- Covers a wired circuit board in a damp, drained equipment room. It goes on last, over the plugged-in leads.
- Datum: the middle of the metal tray's top face.
- Board: 170 × 100 mm, its underside at z 8.5, plugs and rising leads on top.
- Leads leave at both ends through split rubber blocks centred at x ±94.5. Each is 86 mm wide at its foot and 82 at z 55, with a 3 mm groove for a wall. The lips beside the groove reach 2 mm further out.
- Seal: foam 2 mm thick and 3.5 wide round a 188 × 103 mm opening, to be squeezed by 30 % and no more.
- The tray has holes for four 4.2 mm tapping screws on 206 × 100 mm.
- 24 V at up to 13 A inside, so the material must not feed a flame.
- 3,000 needed a year.

The case has to drop over finished wiring, so it is a plain hood with open notches at both ends. The notches taper like the rubber blocks, from 86 mm to 82, and close on them only over the last stretch of travel.

It is moulded in flame-retardant PC-ABS with 2 mm walls and 1° of draft. The body is 192 × 107 × 62 mm. That leaves about 1.3 mm beside the board and 51 mm above it for plugs and bends.

The foot spreads into a 2 mm flange that covers the foam. Four feet under the screw holes reach 1.4 mm below the flange: they land on the tray when the foam has gone from 2 to 1.4 mm, so a hard-driven screw can't crush it. At the ends the flange is cut away between the corners, where the blocks' lips stand out.

The part in build123d (millimetres):

```python
"""Controller case. Goes over the wired controller and its two cable entries; its feet limit the gasket's squeeze.
z = 0 is the flange's underside, 1.4 above the tray's top face."""

import math
from build123d import *

FOAM_SQUEEZE = 0.3
TRAY_Z = 128
CASE_SIZE, CASE_WALL, CASE_FOAM, CASE_LAND, CASE_SCREWS = (192, 107, 62), 2, 2, 3.5, (206, 100)
ENTRY = [(43, -2), (41, 54)]
ENTRY_LAP = 2


def slope(degrees):
    return math.tan(math.radians(degrees))


def grid_of(across, along, at=(0, 0)):
    return [(at[0] + i * across / 2, at[1] + j * along / 2) for i in (-1, 1) for j in (-1, 1)]


def oblong(across, along, radius, at=(0, 0)):
    return [(at[0] + i * across / 2, at[1] + j * along / 2, radius) for i, j in ((-1, -1), (1, -1), (1, 1), (-1, 1))]


def both_sides(half):
    """A whole outline from its half at +u, given from the bottom up."""
    return [*half, *((-u, *rest) for u, *rest in reversed(half) if u)]


def moved_in(points, inset):
    """The outline with all its sides moved inward."""
    out = []
    for before, here, after in zip(points[-1:] + points[:-1], points, points[1:] + points[:1]):
        a, b = (Vector(*here[:2]) - Vector(*before[:2])).normalized(), (Vector(*after[:2]) - Vector(*here[:2])).normalized()
        shift = Vector(-a.Y - b.Y, a.X + b.X) * (inset / (1 + a.dot(b)))
        radius = here[2] if len(here) > 2 else 0
        out.append((here[0] + shift.X, here[1] + shift.Y, radius and max(radius - math.copysign(1, a.cross(b).Z) * inset, 0.5)))
    return out


def outline(points, inset=0, plane=Plane.XY, height=0):
    """The face within an outline with rounded corners."""
    points, runs = moved_in(points, inset), []
    for before, here, after in zip(points[-1:] + points[:-1], points, points[1:] + points[:1]):
        at = Vector(*here[:2])
        a, b = (Vector(*before[:2]) - at).normalized(), (Vector(*after[:2]) - at).normalized()
        half = math.acos(max(-1, a.dot(b))) / 2
        reach = here[2] / math.tan(half)
        runs.append([at + a * reach, at + (a + b).normalized() * (here[2] / math.sin(half) - here[2]), at + b * reach] if here[2] else [at])
    edges = []
    for run, following in zip(runs, runs[1:] + runs[:1]):
        if len(run) == 3:
            edges.append(Edge.make_three_point_arc(*run))
        if (following[0] - run[-1]).length > 1e-6:
            edges.append(Edge.make_line(run[-1], following[0]))
    return plane.offset(height).location * Face(Wire(edges))


def prism(points, low, high, plane=Plane.XY, inset=0):
    return Solid.extrude(outline(points, inset, plane, low), plane.z_dir * (high - low))


def blend(faces):
    return Solid.make_loft([face.outer_wire() for face in faces], ruled=True)


def stack(points, levels, plane=Plane.XY):
    """A drafted solid: one outline at several (height, inset)."""
    return blend([outline(points, inset, plane, height) for height, inset in levels])


def spun(profile, at=(0, 0), plane=Plane.XY):
    """A solid of revolution about the plane's normal, from corners (radius, height)."""
    solid = Solid.revolve(outline(profile, plane=Plane.XZ), 360, Axis.Z)
    return plane.location * Pos(*at) * solid


def peg(d, low, high, at=(0, 0), plane=Plane.XY, draft=0):
    """A cylinder, or a cone that is d across at low and narrows toward high."""
    return spun([(0, low), (d / 2, low), (d / 2 - abs(high - low) * slope(draft), high), (0, high)], at, plane)


CASE_Z = TRAY_Z + CASE_FOAM * (1 - FOAM_SQUEEZE)


def case_body(inset):
    length, width, height = CASE_SIZE
    return stack(oblong(length, width, 5), [(z, inset + z * slope(1)) for z in (-inset, height - inset)])


def entry_notches():
    return [Rot(0, 0, turn) * prism(both_sides(ENTRY), CASE_SIZE[0] / 2 - 6, CASE_SIZE[0] / 2 + 20, Plane.YZ) for turn in (0, 180)]


(length, width, _), foot = CASE_SIZE, TRAY_Z - CASE_Z
with BuildPart() as case:
    add([case_body(0), prism(oblong(CASE_SCREWS[0] + 12, width + 2 * (CASE_LAND - CASE_WALL), 3), 0, CASE_WALL)])
    add([peg(8, 1, foot, at, draft=2) for at in grid_of(*CASE_SCREWS)])
    add([case_body(CASE_WALL), *entry_notches()], mode=Mode.SUBTRACT)
    add([prism(oblong(30, 2 * (ENTRY[0][0] + ENTRY_LAP) + 0.6, 0, (side * (length / 2 + 15), 0)), -1, 3) for side in (-1, 1)], mode=Mode.SUBTRACT)
    add([peg(4.5, -3, 3, at) for at in grid_of(*CASE_SCREWS)], mode=Mode.SUBTRACT)

result = case.part
```
